Between the shoulder and the elbow of a robot arm, a straight hollow link is wanted. At each end it fits over a round aluminium spigot, 110.25 mm in diameter and 40 mm long, and stops at a shoulder; the two shoulders are 606 mm apart. Each spigot has two opposite 6 mm reamed holes for pins, 20 mm from its shoulder and square to the axis of the joint at that end. Wires run through it, and hose clips go round it, so its outside should be round and no more than 130 mm. Held out level, it carries 590 N m at its shoulder end and 320 N m at its elbow end, and should sag by less than 1 mm; an emergency stop brings 1,200 N m from any side. The axes at its two ends must stay parallel for good. The arm works indoors, and 300 are built a year.

Sag, not strength, decides the section, so I want the material far from the axis. A drawn 6061-T6 tube, 120.65 mm outside with a 5 mm wall, has a second moment of area of 3.04e6 mm⁴. Over 606 mm it sags by 606² × (2 × 590 + 320) × 1,000 / (6 × 69,000 × 3.04e6) = 0.44 mm. An emergency stop gives 1.2e6 / 50,400 = 24 MPa, which is little for this alloy. A cast link would need a pattern and a core for a shape that is sold by the metre.

Welding would soften the tube and pull its ends out of line, so it is bonded. The 110.65 mm bore leaves 0.2 mm all round the spigots for epoxy. Glue alone doesn't set the angle between the ends, so 20 mm from each end two opposite 6 mm holes are reamed for pins. They keep the two axes parallel while the epoxy cures and afterwards.

CAD program (build123d, mm):

```python
"""Upper arm tube. z runs along it from shoulder to elbow; its ends, which meet the spigots' shoulders, lie at z = 13 and z = 619."""

import math
from dataclasses import dataclass
from typing import NamedTuple
from build123d import *

PITCH = {3: 0.5, 4: 0.7, 5: 0.8, 6: 1, 8: 1.25, 10: 1.5, 12: 1.75, 16: 2, 20: 1.5}
CENTRING = 0.01  # H6/h6: a housing's bore lies this much over the gear's size, and the parts that it centres this much under


@dataclass(frozen=True)
class Drive:
    """One size of joint drive. z runs from the housing's output face toward the cap; the side port lies toward +x."""
    size: int  # of the strain wave gear
    ratio: int
    d: float  # housing and cap
    wall: float
    rim: float  # where the slanted rim crosses the axis
    slant: float
    top: float  # of the cap
    crown: float  # radius of the cap's edge
    gear_d: float
    gear_screws: tuple  # thread, length, count, circle
    gear_dowel: tuple  # diameter, length
    output_screws: tuple
    clamp_screws: tuple  # of the flexspline; they lie between the output screws
    clamp_dowel: tuple  # diameter, length, circle
    tight: tuple  # interference of wave generator, of brake hub
    radial_screws: tuple  # thread, length, count
    radial_dowel: tuple  # diameter, length
    spigot: tuple  # diameter, length, rim
    web: float  # front of the output flange's web
    seal: tuple  # bore, width
    roller: tuple  # bore, raceway, width
    spacer: tuple  # bore, length
    spline: tuple  # pitch diameter, width
    boss: tuple  # of the flexspline: diameter, thickness, thickness of its clamp ring
    hub: tuple  # of the wave generator: seal land, length on the shaft, width of the seal in it
    plate: float  # flanges of shield and motor case
    ledge: float  # the housing's tapped ring
    ball: tuple  # bearing number, bore, outside
    stator: tuple  # outside, bore, length
    case: tuple  # outside, rear wall
    shaft_bore: float
    tube: tuple  # outside, wall
    tube_ball: tuple  # bearing number, bore, outside
    brake: tuple  # outside, screw circle
    pillars: tuple  # circle, length
    lead_hole: tuple  # radius, diameter
    board_d: float
    plugs: tuple  # places and turns on the board: link through the shaft, link through the port, motor, brake, encoder, and on the largest a fused outlet
    bridge: tuple  # middle of the row of transistors, and their pitch
    posts: tuple  # places of the tie posts for the link through the shaft and the link through the port, and their height
    loop: float  # height of the motor leads' loop over the board

    gear_bore = property(lambda s: s.gear_d + CENTRING)
    roller_z = property(lambda s: s.seal[1] + 2)
    spacer_z = property(lambda s: s.roller_z + s.roller[2])
    clamp_z = property(lambda s: s.spacer_z + s.boss[1] + s.boss[2])
    spline_z = property(lambda s: s.spacer_z + s.spacer[1])
    shield_z = property(lambda s: s.spline_z + s.spline[1])
    case_z = property(lambda s: s.shield_z + s.plate)
    ledge_z = property(lambda s: s.case_z + s.plate)
    gear_screw_z = property(lambda s: s.ledge_z + s.ledge - 0.5 - s.gear_screws[1])  # under the heads
    gear_dowel_z = property(lambda s: (s.spacer_z + s.ledge_z - s.gear_dowel[1]) / 2)
    stator_end = property(lambda s: s.case_z + 1 + s.stator[2])
    brake_z = property(lambda s: s.stator_end + s.case[1])
    ball_z = property(lambda s: (s.shield_z - BALL_LIP, s.brake_z + BRAKE_PILOT - BALL_LIP - WAVE_SPRING - BALL_WIDTH))
    nose_z = property(lambda s: s.ball_z[0] - s.hub[1])
    shaft_seal_z = property(lambda s: s.ball_z[0] - SNAP_GROOVE - 0.7 - SHAFT_SEAL)
    brake_hub_z = property(lambda s: s.brake_z + BRAKE_PILOT + 0.5)
    shaft_end = property(lambda s: s.brake_hub_z + BRAKE_HUB)
    code_z = property(lambda s: s.brake_z + BRAKE_LENGTH + 1)  # the code rings' tracks
    reader_z = property(lambda s: s.code_z + READER_GAP)
    mount_d = property(lambda s: s.case[0] + 4)
    slot_floor = property(lambda s: s.brake[0] / 2 - 3)  # of the mount's two ways for the leads
    mount_z = property(lambda s: s.reader_z + READER + MOUNT_PLATE)
    tube_ball_z = property(lambda s: s.reader_z + READER + 1)
    board_z = property(lambda s: s.mount_z + BOARD_SPACER)
    cap_rings = property(lambda s: (s.pillars[0] - 10, s.pillars[0] / 2))
    boss_z = property(lambda s: s.board_z + BOARD + s.pillars[1])


BIG = Drive(size=45, ratio=120, d=180, wall=7, rim=148, slant=30, top=207, crown=20, gear_d=155,
            gear_screws=(8, 90, 16, 138), gear_dowel=(8, 80), output_screws=(10, 30, 12, 84, 7.5), clamp_screws=(12, 25, 8, 54, 0), clamp_dowel=(6, 14, 62), tight=(0.05, 0.07),
            radial_screws=(8, 20, 16), radial_dowel=(8, 20), spigot=(158, 26, 13), web=-5,
            seal=(145, 6), roller=(36, 112, 20), spacer=(124, 38), spline=(115, 19), boss=(72, 4.5, 6), hub=(37, 16, 4), plate=4, ledge=17,
            ball=(6807, 35, 47), stator=(115, 72, 46), case=(121, 6), shaft_bore=27, tube=(25.4, 1.5), tube_ball=(6705, 25, 32),
            brake=(96, 84), pillars=(110, 30), lead_hole=(52.5, 10), board_d=146,
            plugs=((-46, 27, 90), (46, 27, 90), (0, -51, 0), (-21, 41, 0), (-4, 62, 180), (52, -20, 90)), bridge=(0, -34, 6), posts=((-21, 12), (68, -10), 23), loop=22)
MID = Drive(size=32, ratio=120, d=144, wall=6, rim=116, slant=25, top=163, crown=18, gear_d=110,
            gear_screws=(5, 70, 16, 100), gear_dowel=(5, 60), output_screws=(8, 20, 12, 60, 7.5), clamp_screws=(8, 20, 8, 40, 0), clamp_dowel=(5, 12, 44), tight=(0.04, 0.05),
            radial_screws=(6, 20, 14), radial_dowel=(6, 20), spigot=(116, 20, 13), web=-3,
            seal=(100, 5), roller=(26, 78, 15), spacer=(88, 28), spline=(82, 14), boss=(52, 3.2, 4), hub=(28, 12, 3), plate=4, ledge=12,
            ball=(6805, 25, 37), stator=(82, 52, 33), case=(89, 5), shaft_bore=18, tube=(15.875, 1.2), tube_ball=(6702, 15, 21),
            brake=(64, 54), pillars=(78, 20), lead_hole=(36, 7.5), board_d=116,
            plugs=((-39, 17, 180), (36, 16, 90), (-4, -45, 0), (-33, 31, 90), (-3, 49, 180)), bridge=(-4, -28, 6), posts=((-17, 8), (54, -9), 19), loop=24)
BALL_WIDTH = 7
BALL_LIP = 1.5
WAVE_SPRING = 1
SNAP_GROOVE = 1.3
SHAFT_SEAL = 4
BRAKE_LENGTH = 14
BRAKE_HUB = 4.5
BRAKE_PILOT = 3.5
READER_GAP = 1
READER = 2
BOARD = 1.6
BOARD_SPACER = 2.5
MOUNT_PLATE = 3


class Housing(NamedTuple):
    """A T-shaped housing: the drive's barrel and a side port that takes the next spigot."""
    drive: Drive
    port_z: float
    port_d: float
    port_x: float  # the port's end face
    socket: tuple  # diameter, depth
    fixing: Drive  # the size whose radial screws and dowels the port takes
    band: float


SHOULDER = Housing(BIG, 118, 146, 100, (112, 5), None, 0)
ELBOW = Housing(MID, 73, 136, 118, (116, 22), MID, 25)
UPPER_ARM = 850
UPPER_TUBE = (120.65, 5)
TUBE_SPIGOT = 40
ROOT_LENGTH = 13
HEAD_LENGTH = 13
TUBE_PIN = (6, 10)


class Bore(NamedTuple):
    """A drilled hole. depth is that of the full diameter; a blind one ends in the drill's point."""
    at: tuple
    along: tuple
    d: float
    depth: float
    tapped: bool = False
    blind: bool = False
    sink: float = 0  # countersink across
    reamed: bool = False

    core = property(lambda h: round(h.d - PITCH[h.d] + 0.01, 1) if h.tapped else h.d)
    drilled_depth = property(lambda h: h.depth + (3 * PITCH[h.d] if h.tapped and h.blind else 0))


def sin(a): return math.sin(math.radians(a))


def cos(a): return math.cos(math.radians(a))


def tan(a): return math.tan(math.radians(a))


def polar(r, a, z=0): return (r * cos(a), r * sin(a), z)


def facing(at, way): return Plane(at, z_dir=way).location


def point(place, p): return tuple((place * Pos(p)).position)


def way(place, v): return tuple((place * Pos(v)).position - place.position)


def chamfered(profile):
    """The corners (radius, z) of a profile of (diameter, z) or (diameter, z, chamfer)."""
    points, out = [Vector(p[0] / 2, p[1]) for p in profile], []
    for k, (p, row) in enumerate(zip(points, profile)):
        out += [p + (q - p).normalized() * row[2] for q in (points[k - 1], points[(k + 1) % len(points)])] if len(row) > 2 else [p]
    return [(p.X, p.Y) for p in out]


def turned(profile, mode=Mode.ADD, at=Location()):
    """Revolves a profile about the z axis of a place."""
    section = Face(Wire.make_polygon([(r, 0, z) for r, z in chamfered(profile)]))
    revolve(section.moved(at), Axis.Z.located(at), mode=mode)


def drill(bores):
    """Cuts holes; threads are plain, at the major diameter."""
    cutters = []
    for h in bores:
        mouth = [(h.sink + 2, -1), (h.d, (h.sink - h.d) / 2)] if h.sink else [(h.d, -1)]
        end = [(h.core, h.depth), (h.core, h.drilled_depth)] if h.tapped and h.blind else []
        tip = h.drilled_depth + (h.core / 2 / tan(59) if h.blind else 0)
        section = Face(Wire.make_polygon([(d / 2, 0, z) for d, z in [(0, -1), *mouth, (h.d, h.depth), *end, (0, tip)]]))
        cutters.append(Solid.revolve(section, 360, Axis.Z).moved(facing(h.at, h.along)))
    add(cutters, mode=Mode.SUBTRACT)


def radial_pins(d, z, pin, depth, angles, at=Location()):
    return [Bore(point(at, polar(d / 2, a, z)), way(at, polar(-1, a)), pin, depth + 1, reamed=True) for a in angles]


def turned_piece(profile, bores=()):
    with BuildPart() as piece:
        turned(profile)
        if bores:
            drill(bores)
    return piece.part


def tube_bore(size):
    return size[0] - 2 * size[1]


def plain_ring(outside, bore, z0, z1, bores=()):
    return turned_piece([(bore, z0), (outside, z0), (outside, z1), (bore, z1)], bores)


def tube_pins(d, z, at=Location()):
    """Two pins clock a bonded tube end, and so keep the link's two axes parallel."""
    return radial_pins(d, z, TUBE_PIN[0], TUBE_PIN[1] - 3, (90, 270), at)


def arm_tube_holes(size, z0, z1):
    return tube_pins(size[0], z0 + TUBE_SPIGOT / 2) + tube_pins(size[0], z1 - TUBE_SPIGOT / 2)


def make_arm_tube(size, z0, z1):
    return plain_ring(size[0], tube_bore(size), z0, z1, arm_tube_holes(size, z0, z1))


UPPER_SPAN = UPPER_ARM - SHOULDER.port_x - ELBOW.port_x
UPPER_CUT = (UPPER_TUBE, ROOT_LENGTH, UPPER_SPAN - HEAD_LENGTH)

result = make_arm_tube(*UPPER_CUT)
```
